- The user's handle on a transfer switch: it winds a spring that throws the contacts. Rest positions 12° either side of forward, with 4° more to each stop.
- Datum: pivot axis; z from the frame's web, toward the cover.
- Bearings: 5.75 mm bores, in the web (z −1.7 to 0) and cover (z 13.7 to 15.3).
- Loose lever on the same axle: bore 5.75 mm, z 9.7 to 13.5.
- Spring: 6 mm diameter, 17.6 mm long, lying crosswise 10 mm forward, centred at z 9.4. Half of it lies in the lever. Up to 64 N.
- Front opening: 22 mm high, z 0.05 to 9.75, inner face 18.1 mm forward. Keep it shut at every angle.
- Stops: at ±73°, radius 15.7 to 17.9 mm, z 0 to 4.
- Grip: pocket 3.75 x 9.35 mm, 2 mm cross rivet at 23.7 mm. 30 N at 27 mm.
- Indicator: D-bore 5.34 mm, flat 2.2 mm behind the axis, z −5 to −2.
- 100,000 yearly.

A hand touches this part in front of live contacts, so it is moulded in tough, flame-retardant PA6, with axle, drum and stem in one.

- The drum has a 17.7 mm radius, 0.4 mm inside the opening at its middle. The opening spans 38° each way and the handle turns 16°, so the drum must cover at least 54°. It covers 57°, and its edges meet the stops at 16°.
- The stem is 3.6 mm thick and fits the grip's pocket. At the drum, 30 N bends it to 30 x 9.5 / 18.6 = 15 MPa.
- A walled window holds half of the spring and pushes on its ends.
- The axle is one with the drum. On the web side it runs on as a stub with a flat, on which the indicator presses.
- A 1.8 mm web and a thin spoke tie drum to hub. The axle is cored from both ends to even out the walls.

The model, in build123d:

```python
"""Handle. Here z starts at the middle of the case and runs away from the cover: the brief's z is -9 - z."""

from build123d import *

DRAFT, WALL, RIB = 0.5, 1.7, 1.5
HALF = 26  # half the width
INSIDE = HALF - WALL
PLATE = 1.8
DRUM_R = 17.7
DRUM = (-18.5, -9.3)
DRUM_ANGLE = 57
AXLE = 5.6
SNAP_R = 10
SNAP_X = -18.4
SNAP_L = 17.6
SNAP_D = 6
STEM = 3.6
GRIP_PIN = 23.7
FLAG_X = -7
FLAT = 2.2


def turned(u, v, angle):
    """A sketch point, turned about the origin."""
    return Vector(u, v).rotate(Axis.Z, angle)


def box(u0, u1, v0, v1, mode=Mode.ADD):
    """Sketches a rectangle by its edges."""
    with Locations(((u0 + u1) / 2, (v0 + v1) / 2)):
        Rectangle(abs(u1 - u0), abs(v1 - v0), mode=mode)


def discs(points, d, mode=Mode.ADD):
    """Sketches a circle at each point."""
    with Locations(*points):
        Circle(d / 2, mode=mode)


def drafted(sketch, start, end, mode=Mode.ADD, draft=DRAFT):
    """Extrudes a sketch from one level to another, narrowing by the draft on the way."""
    root = Plane((0, 0, start), z_dir=(0, 0, end - start))
    prisms = [Solid.extrude(Pos(Z=start) * face, (0, 0, end - start)) for face in sketch.faces()]
    add([p.draft(p.faces().filter_by(lambda f: f.bounding_box().size.Z > 0.01), root, draft) if draft else p for p in prisms], mode=mode)


def posts(points, d, start, end, mode=Mode.ADD, draft=DRAFT, bore=0):
    """Round posts, rings or holes between two levels."""
    with BuildSketch() as section:
        discs(points, d)
        if bore:
            discs(points, bore, Mode.SUBTRACT)
    drafted(section.sketch, start, end, mode, draft)


def pegs(points, d, start, end, draft=DRAFT):
    """Round posts with a lead-in."""
    with BuildPart() as part:
        posts(points, d, start, end, draft=draft)
        chamfer(part.edges().group_by(Axis.Z)[-1 if end > start else 0], 0.3)
    add(part.part)


def pad(u0, u1, v0, v1, start, end, mode=Mode.ADD, draft=DRAFT):
    """A rectangular rib or slot between two levels."""
    with BuildSketch() as section:
        box(u0, u1, v0, v1)
    drafted(section.sketch, start, end, mode, draft)


def sector(radius, thickness, half_angle):
    """Sketches part of a ring about the origin, centred on +x."""
    with BuildSketch() as arc:
        Circle(radius)
        if thickness < radius:
            Circle(radius - thickness, mode=Mode.SUBTRACT)
        Polygon((0, 0), turned(60, 0, -half_angle), turned(60, 0, half_angle), align=None, mode=Mode.INTERSECT)
    add(arc.sketch)


def snap_window(grow):
    """The window in which the snap spring lies, half in the handle and half in the lever; with its walls, if grown."""
    with BuildSketch() as window:
        box(SNAP_R - SNAP_D / 2 - 0.1 - grow, DRUM_R, -SNAP_L / 2 - grow, SNAP_L / 2 + grow)
        Circle(DRUM_R - 1.8 + grow, mode=Mode.INTERSECT)
    return window.sketch


floor = SNAP_X + SNAP_D / 2 + 0.1
with BuildPart() as handle:
    with BuildSketch() as web:
        sector(DRUM_R - 0.5, DRUM_R, DRUM_ANGLE - 2)
        Circle(4.4)
        Polygon((-2.4, -3.6), *[turned(DRUM_R - 0.5, 0, way * (DRUM_ANGLE - 2)) for way in (-1, 1)], (-2.4, 3.6), align=None)
    drafted(web.sketch, DRUM[0], DRUM[0] + PLATE, draft=0)
    with BuildSketch() as drum:
        sector(DRUM_R, 1.6, DRUM_ANGLE)
        box(DRUM_R - 1, GRIP_PIN + 1.8, -STEM / 2, STEM / 2)
        fillet(drum.vertices().group_by(Axis.X)[-1], 1.5)
        box(2, DRUM_R - 1, -0.9, 0.9)  # spoke under the stem
    drafted(drum.sketch, *DRUM, draft=0.75)
    drafted(snap_window(RIB), DRUM[0], floor + 1.2)
    drafted(snap_window(0.03), DRUM[0], floor, Mode.SUBTRACT)
    posts([(GRIP_PIN, 0)], 2.1, *DRUM, Mode.SUBTRACT, -0.6)
    pegs([(0, 0)], AXLE + 0.1, DRUM[0], FLAG_X + 3.5)
    pegs([(0, 0)], AXLE, DRUM[0], 0.2 - INSIDE)
    for end in (FLAG_X + 3.5, 0.2 - INSIDE):
        posts([(0, 0)], 2.2, DRUM[0], end, Mode.SUBTRACT, -DRAFT)
    pad(-AXLE, -FLAT, -AXLE, AXLE, FLAG_X, FLAG_X + 3.5, Mode.SUBTRACT, 0)  # flat for the flag

result = handle.part
```
